A robot turns ±180° on its base, and this swinging lever lets it pass its own stop: a 45 mm wide dog on the turning part throws the lever from one buffer to the other, and is halted about 2° past the half turn. The lever swings 21° each side of upright on a 16 mm shoulder screw, in a gap 26.2 mm wide; each buffer meets its flank square on, 105 mm from the pivot and 11 mm off the lever's centreline, while the dog's underside passes 109 mm above the pivot, the rim that carries it passes at 137 mm, and at the stop the dog's near side stands 29 mm beyond the pivot. In a crash the buffer folds at 39 kN; we need 1,500 levers a year for a dusty welding cell.

The crash load decides the material. The dog pushes 128 mm above the pivot, so 39 kN at the buffer means 39 × 105/128 = 32 kN at the dog. It acts 30 mm above the buffer's centre: 960 N m.

The shank is 22 mm wide, which the two buffers fix, and 25 mm thick. Its section modulus is 25 × 22²/6 = 2,017 mm³, so it sees about 480 MPa. S355 would start to yield. Wear steel of 450 HB stays straight and resists the dog's blows.

The outline is laser cut from plate and the eye is drilled. The eye is 40 mm across with a 16.5 mm hole, so the lever falls freely. At 134 mm the end widens to 38 mm; that width sets the 182° at which the dog stops. Its rounded corners swing to 135 mm, which clears the rim by 2 mm. The 25 mm plate leaves 1.2 mm of end play, because such plate may be rolled up to 1 mm over size.

The part in CadQuery (millimetres):

```python
"""Stop lever."""

from math import acos, atan2, cos, dist, pi, sin
import cadquery as cq

LEVER_T, LEVER_HALF, LEVER_EYE, LEVER_LENGTH, LEVER_HEAD = 25, 11, 20, 134, 19
PIVOT_D = 16
LEVER_FLANK = [(32, LEVER_HALF + 20, -20), (LEVER_LENGTH - 16, LEVER_HALF + 6, -6), (LEVER_LENGTH - 3, LEVER_HEAD - 3, 3)]
LEVER = [(0, 0, LEVER_EYE), *((u, -v, r) for u, v, r in LEVER_FLANK), *LEVER_FLANK[::-1]]


def tangents(circles):
    """Where an outline that wraps the circles meets each, crowns it and leaves it."""
    normals = [atan2(b[1] - a[1], b[0] - a[0]) - acos((a[2] - b[2]) / dist(a[:2], b[:2])) for a, b in zip(circles, circles[1:] + circles[:1])]
    arcs = []
    for (u, v, r), meets, leaves in zip(circles, normals[-1:] + normals, normals):
        swept = (leaves - meets) % (2 * pi) - (2 * pi if r < 0 else 0)
        arcs.append([(u + r * cos(meets + part * swept), v + r * sin(meets + part * swept)) for part in (0, 0.5, 1)])
    return arcs


def outline(circles):
    (start, crown, end), *others = tangents(circles)
    sketch = cq.Workplane("XY").moveTo(*start).threePointArc(crown, end)
    for meets, crown, leaves in others:
        sketch = sketch.lineTo(*meets).threePointArc(crown, leaves)
    return sketch.close()


result = (
    outline(LEVER)
    .extrude(LEVER_T)
    .faces(">Z")
    .workplane(origin=(0, 0, LEVER_T))
    .hole(PIVOT_D + 0.5)
)
```
